Please design the swinging arm that carries the rear castor of an indoor robot, so that its drive wheels stay loaded on uneven floors. We need 2 a year.

Datum: the axis of the level M8 pivot bolt; y runs back to the castor, z up.
- Pivot: a hanger with cheeks 91 mm apart inside.
- Castor: top plate 77 (across) × 67 × 2.5 mm, its upper face at z = 12, its middle at y = 140. Four M8 bolts on 61.5 × 51.5 mm.
- Two upright M8 bolts, fixed in the deck, pass the arm at y = 92, x = ±22. Springs of 17 mm outside diameter round them push the arm down; nuts below it set its lowest position.
- The deck's underside is at z = 39.

The arm swings up 5.3°, until the castor's bolt heads meet the deck. Up to that point the two springs push down with at most 244 N together. The castor's wheel touches the floor 30 mm in front of or behind the middle of its plate. Dry rooms.

The arm must join a pivot, two springs and a castor plate under a low deck. A channel bent from 3 mm S235 does this in one piece: the web carries castor and springs, and the two flanges carry the pivot. Laser cutting and two bends need no tooling.

It is 90 mm wide outside, which leaves 0.5 mm to each cheek, and 84 mm inside, which takes the 77 mm castor plate. The flanges are 26 mm deep overall. Their 8.4 mm pivot holes keep nearly 5 mm from the bend.

Bending is greatest at the springs, with the wheel trailing: 244 N × 92 / 170 × 78 mm = 10.3 N·m. With the flanges' depth that is only about 10 MPa, even across the slots.

The spring bolts stay upright while the arm tilts, so they pass through 9 × 13 mm slots, set 1 mm further out than the bolts. The castor's holes are 9 mm. The arm is tumbled to break its edges, then powder coated.

CAD program (build123d, mm):

```python
"""Castor arm. The origin is on the floor under the robot's middle; the pivot bolt's axis lies at y = 92, z = 88."""

import math
from collections import namedtuple
from build123d import *

Z = Vector(0, 0, 1)
O = Vector(0, 0, 0)
ADD = Mode.ADD
CUT = Mode.SUBTRACT
CLEAR = {2.2: 2.6, 2.9: 3.4, 3.5: 4, 4.2: 4.8, 3: 3.4, 4: 4.5, 5: 5.5, 6: 6.6, 8: 9}


def frame(origin=O, z=Z, x=None):
    return Plane(origin=origin, z_dir=z) if x is None else Plane(origin=origin, x_dir=x, z_dir=z)


def both(v):
    return (-v, v)


def rounds(d, way, span, spots=(O,), mode=ADD):
    """A cylinder at each spot; span is measured from the spot along way."""
    with Locations(*[frame(Vector(p) + way * (sum(span) / 2), way).location for p in spots]):
        Cylinder(d / 2, abs(span[1] - span[0]), mode=mode)


def holes(d, way, span, spots=(O,)):
    rounds(d, way, span, spots, CUT)


def outline(points):
    """A polygon for the open sketch; a third number rounds that corner."""
    with BuildSketch() as shape:
        Polygon(*[p[:2] for p in points], align=None)
        for r in {p[2] for p in points if len(p) > 2}:
            fillet([v for v in shape.vertices() if any(len(p) > 2 and p[2] == r and math.dist(p[:2], (v.X, v.Y)) < 1e-6 for p in points)], r)
    return shape.sketch


def prism(axis, points, span, mode=ADD, on=Plane.XY):
    """An outline extruded over span along "x" (points are y, z), "y" (x, z) or "z" (x, y)."""
    plane = {"x": Plane.YZ.offset(min(span)), "y": Plane.XZ.offset(-max(span)), "z": Plane.XY.offset(min(span))}[axis]
    plane = Plane(on.location * plane.location)
    extrude(plane * outline(points), abs(span[1] - span[0]), dir=plane.z_dir, mode=mode)


def box_outline(us, vs, r):
    return [(us[0], vs[0], r), (us[1], vs[0], r), (us[1], vs[1], r), (us[0], vs[1], r)]


CASTOR_Y = 232
CASTOR_H = 100
CASTOR_HOLES = [Vector(x, y, 0) for x in both(61.5 / 2) for y in both(51.5 / 2)]
SWING = Vector(0, 92, 88)
SWING_T = 3
SWING_W = 90
SWING_LOW = 77
SPRING_BOLTS = [Vector(x, 184, 0) for x in both(22)]
Sheet = namedtuple("Sheet", "axis path t width holes windows", defaults=((),))
SHEET_CORNER = 3


def channel(wide, low, top):
    return [(wide / 2, low), (wide / 2, top), (-wide / 2, top), (-wide / 2, low)]


SWING_ARM = Sheet("y", channel(SWING_W, SWING_LOW, CASTOR_H + SWING_T), SWING_T, (SWING.Y - 12, CASTOR_Y + 34),
                  [*((leg, SWING.Z, SWING.Y, 8.4) for leg in (0, 2)), *((1, p.X, CASTOR_Y + p.Y, CLEAR[8]) for p in CASTOR_HOLES)], [(1, p.X, p.Y + 1, CLEAR[8], 13, 4) for p in SPRING_BOLTS])


def legs(sheet):
    """Start, direction and length of each leg, in the plane of the bends."""
    points = [Vector(p) for p in sheet.path]
    return [(a, (b - a).normalized(), (b - a).length) for a, b in zip(points, points[1:])]


def on_sheet(sheet, leg, along, across):
    """The frame of a place on a leg: x along the leg, z through the metal."""
    start, way, _ = legs(sheet)[leg]
    at = Vector(along, start.Y) if abs(way.X) > 0.5 else Vector(start.X, along)
    space = lambda v, w=0: Vector(v.X, w, v.Y) if sheet.axis == "y" else Vector(w, v.X, v.Y)
    return frame(space(at, across), space(Z.cross(way)), space(way))


sheet = SWING_ARM

near, far, parts = [], [], legs(sheet)
for k, point in enumerate(sheet.path):
    before, after = parts[max(k - 1, 0)][1], parts[min(k, len(parts) - 1)][1]
    turn = round(before.cross(after).Z)
    inside = Vector(point) + (Z.cross(before) + Z.cross(after) * abs(turn)) * sheet.t
    near.append((*point, sheet.t * (2 if turn > 0 else 1)) if turn else point)
    far.append((inside.X, inside.Y, sheet.t * (1 if turn > 0 else 2)) if turn else (inside.X, inside.Y))
with BuildPart() as part:
    prism(sheet.axis, near + far[::-1], sheet.width)
    fillet([e for e in part.edges().filter_by(GeomType.LINE) if abs(e.length - sheet.t) < 1e-6], SHEET_CORNER)
    for leg, along, across, d, *_ in sheet.holes:
        on = on_sheet(sheet, leg, along, across)
        holes(d, on.z_dir, (0, sheet.t), [on.origin])
    for leg, along, across, l, w, r in sheet.windows:
        prism("z", box_outline(both(l / 2), both(w / 2), r), (0, sheet.t), CUT, on_sheet(sheet, leg, along, across))

result = part.part
```
